On our inspection robot, a thermal camera, a colour camera and a lamp tilt together. I need the tray that holds them, 300 g in all.

Origin: on the tilt axis, midway. x points to the servo, y backward, z up.
- Servo horn: face at x = 56, four M3 threads on a 14 mm circle.
- Far side: a 6801 bearing (12 × 21 × 5 mm), outer face at x = −54.
- All three units stand at z = −36, held by vertical screws. Thermal camera, M3: (−16, −7), (−16, 21). Colour camera's mount, M3: (17, −26), (33, −13). Lamp's clamp, 2.9 mm screws: (25, 24), (37, 24).

The fixed fork is 114 mm wide inside, with its floor 69 mm below the axis. Its far side has a 19 mm hole on the axis, for the bearing's pin. Servo peak is 3.5 N m. Rain and sun; 40 a year.

Floor, two cheeks, a bearing seat and a horn pad in one piece would need a mould or several joints. Nylon powder printing gives it whole, light and tough, at 40 a year without tooling.

The floor is 4 mm thick and 72 mm long, and the cheeks are 5 mm, tapering to a 15 mm radius round the axis. The floor's lower corners swing at 54 mm, so they clear the fork's floor by 15. A 2 mm pad brings the servo-side cheek out to the horn.

The horn's screws have to be driven from inside, across the tray. The fork's 19 mm hole and the bearing's seat behind it, 20.9 mm wide, are the tool's way in: a 2.5 mm key, led round a 14 mm circle, needs 17 mm. The four M3 heads span 19.5 mm, so the screws themselves are set in from the open tray. So the screws go in first and the bearing last. The seat is reamed 0.08 mm under size to grip the bearing.

CAD program (OpenSCAD, mm):

```openscad
// Cradle. The origin is on the tilt axis.

$fn = 96;
eps = 0.01;

CLEAR_3 = 3.4;
B6801 = [12, 21, 5];
GRIP = 0.08;
SERVO_TAB = 2.5;
HORN_TOP = 14;
HORN_PCD = 14;
YOKE_W = 128;
SERVO_PAD = 3.5;
TILT_SERVO_X = YOKE_W / 2 + SERVO_PAD + SERVO_TAB;
CRADLE_HALF = 54;
HORN_X = TILT_SERVO_X - HORN_TOP;
CRADLE_L = 72;
CRADLE_T = 5;
CRADLE_FLOOR = -36;
CRADLE_FLOOR_T = 4;
CRADLE_R = 15;
THERMAL_X = -16;
THERMAL_Y = 7;
THERMAL_SCREWS = [for (y = [-14, 14]) [THERMAL_X, THERMAL_Y + y]];
CAMERA_X = 33;
MOUNT_SCREWS = [[17, -26], [CAMERA_X, -13]];
LAMP_X = 31;
CLAMP_Y = 24;
CLAMP_SCREWS = [for (x = [-6, 6]) [LAMP_X + x, CLAMP_Y]];

low = CRADLE_FLOOR - CRADLE_FLOOR_T;
fillet_r = 3;

// A cheek that tapers from its foot to a round top about the origin.
module cheek(half_length, low, foot, radius) {
    hull() {
        circle(radius);
        translate([-half_length, low])
            square([2 * half_length, foot - low]);
    }
}

// Floor and both cheeks seen along y, with rounded lower edges.
module channel() {
    difference() {
        hull() {
            for (x = [-1, 1])
                translate([x * (CRADLE_HALF - fillet_r), low + fillet_r])
                    circle(fillet_r);
            translate([-CRADLE_HALF, 0])
                square([2 * CRADLE_HALF, CRADLE_R + 1]);
        }
        translate([-(CRADLE_HALF - CRADLE_T), CRADLE_FLOOR])
            square([2 * (CRADLE_HALF - CRADLE_T), CRADLE_L]);
    }
}

difference() {
    union() {
        intersection() {
            rotate([90, 0, 90])
                linear_extrude(2 * (CRADLE_HALF + eps), center = true)
                    cheek(CRADLE_L / 2, low - eps, CRADLE_FLOOR + 2, CRADLE_R);
            rotate([90, 0, 0])
                linear_extrude(2 * CRADLE_L, center = true)
                    channel();
        }
        // pad for the servo's horn
        translate([CRADLE_HALF - 1, 0, 0])
            rotate([90, 0, 90])
                cylinder(r = CRADLE_R - 3, h = HORN_X - CRADLE_HALF + 1);
    }

    // seat of the 6801 bearing; the horn's screws are driven through it before pin and bearing go in
    translate([-CRADLE_HALF - eps, 0, 0])
        rotate([90, 0, 90])
            cylinder(d = B6801[1] - GRIP, h = CRADLE_HALF + eps);

    // horn screws
    rotate([90, 0, 90])
        for (k = [0:3])
            rotate(90 * k)
                translate([HORN_PCD / 2, 0, 0])
                    cylinder(d = CLEAR_3, h = HORN_X + eps);

    // floor screws
    for (p = concat(THERMAL_SCREWS, MOUNT_SCREWS, CLAMP_SCREWS))
        translate([p[0], p[1], low - eps])
            cylinder(d = CLEAR_3, h = CRADLE_FLOOR_T + 2 * eps);
}
```
